Please design the floor of a 280 kg bomb disposal robot. It closes the hull from below, and the whole robot may slide or rest on it. Weight this low helps stability. We need 30 a year.

Datum: centre of the top face, x forward.
- Side walls, 10 thick, centred on y ±160: M5 at x ±70, ±170, ±280, ±390.
- End walls, 15 thick, centred on x ±422.5: M5 at y ±40, ±120.
- Wheel motor flanges, radius 62, start at y ±165, with their axis at x 0, 47.5 above the datum.
- Four driver boxes centred at (±125, ±70): M4 at ±40, ±35 from each centre.
- Tray posts: M5 at (±192, ±128). Tilt sensor: M4 at x 112 and 148, y 0.
- Battery stops: M5 at (±407.85, ±80).
- Battery straps: M4 from above at x ±303.7 and ±323.7, y ±135.

Mud and stones below. The end axles swing 13 mm beyond the end walls.

Here weight is useful and the underside gets scraped, so I take S235 steel plate, 10 mm thick. At 860 × 334 mm it weighs about 22 kg.

If the robot rests on one stone at mid-span, a strip 320 mm wide carries 2,750 N × 320 mm / 4 = 220 Nm. On 5,333 mm³ that is about 41 MPa, so the plate stays flat.

A laser cuts the outline and the holes are drilled. Everything bolted from below gets a plain clearance hole. The button heads therefore stand almost 3 mm proud and will wear, but they can be replaced singly. The strap screws come from above into blind threads, which leave about 3.5 mm of steel closed against the mud.

Two notches, 90 mm long and 3 mm deep, clear the motor flanges by 1 mm. The corners have a 3 mm radius.

CAD program (FreeCAD, mm):

```python
"""Floor. A steel skid plate, which ties the hull's ends to its sides and keeps the centre of gravity low.

z counts from the ground here, so the brief's datum, the centre of the top face, lies at z = 155.
"""

import FreeCAD as App
import Part
from FreeCAD import Vector

PITCH = {3: 0.5, 4: 0.7, 5: 0.8, 6: 1, 8: 1.25, 10: 1.5}
CLEARANCE = {3: 3.4, 4: 4.5, 5: 5.5, 6: 6.6, 8: 9, 10: 11}
HULL_X = 430
HULL_Y = 165
HULL_LOW = 155
SIDE_T = 10
END_T = 15
FLOOR_T = 10
SIDE_MID, END_MID = HULL_Y - SIDE_T / 2, HULL_X - END_T / 2
BATTERY, BATTERY_X = (175, 242, 175), 313.7  # EN 50342 case LB2
DRIVER = (100, 90, 30)
DRIVERS_AT = [(125, -70), (-125, 70), (-125, -70)]  # front, middle and rear wheels
ARM_DRIVER_AT = (125, 70)
TILT_SENSOR_AT = (130, 0)
TRAY_POSTS = [(x, y) for x in (-192, 192) for y in (-128, 128)]


def rounded_plate(u0, u1, v0, v1, r):
    """A plate as thick as the floor, with its upright edges rounded."""
    box = Part.makeBox(u1 - u0, v1 - v0, FLOOR_T, Vector(u0, v0, HULL_LOW - FLOOR_T))
    upright = [e for e in box.Edges if abs(e.Vertexes[0].Z - e.Vertexes[1].Z) > FLOOR_T / 2]
    return box.makeFillet(r, upright)


def grid(us, vs):
    return [(u, v) for u in us for v in vs]


def at(places, points):
    return [(x + u, y + v) for x, y in places for u, v in points]


def both_ends(points):
    """With their copies after a half turn about z."""
    return points + [(-x, -y) for x, y in points]


def clear(d, points):
    """Clearance holes through the floor."""
    return [Part.makeCylinder(CLEARANCE[d] / 2, FLOOR_T + 0.2, Vector(x, y, HULL_LOW - FLOOR_T - 0.1)) for x, y in points]


def tap(d, length, grip, points):
    """Tapped holes from the top, drilled three and a half pitches past the screws' tips."""
    depth = length - grip + 3.5 * PITCH[d]
    return [Part.makeCylinder(d / 2, depth, Vector(x, y, HULL_LOW - depth)) for x, y in points]


def box_holes(size):
    return grid((10 - size[0] / 2, size[0] / 2 - 10), (10 - size[1] / 2, size[1] / 2 - 10))


FLOOR_SCREWS = (grid((-390, -280, -170, -70, 70, 170, 280, 390), (-SIDE_MID, SIDE_MID))
                + grid((-END_MID, END_MID), (-120, -40, 40, 120)))
STRAP_SCREWS = grid((BATTERY_X - 10, BATTERY_X + 10), (-135, 135))
BATTERY_STOP = (BATTERY_X + BATTERY[0] / 2, HULL_X - END_T - 0.5)
STOP_SCREWS = grid([sum(BATTERY_STOP) / 2], (-80, 80))
DRIVER_SCREWS = at([*DRIVERS_AT, ARM_DRIVER_AT], box_holes(DRIVER))
GEAR_FEET = [(-18, 0), (18, 0)]
TILT_SENSOR_SCREWS = at([TILT_SENSOR_AT], GEAR_FEET)

floor = rounded_plate(-HULL_X, HULL_X, -HULL_Y - 2, HULL_Y + 2, 3)
for v0, v1 in ((-HULL_Y - 9, -HULL_Y + 1), (HULL_Y - 1, HULL_Y + 9)):
    floor = floor.cut(rounded_plate(-45, 45, v0, v1, 2))  # clears the middle motors' flanges

holes = clear(5, FLOOR_SCREWS + TRAY_POSTS + both_ends(STOP_SCREWS))
holes += clear(4, DRIVER_SCREWS + TILT_SENSOR_SCREWS)
holes += tap(4, 6, 2, both_ends(STRAP_SCREWS))

result = floor.cut(holes)
Part.show(result)
```
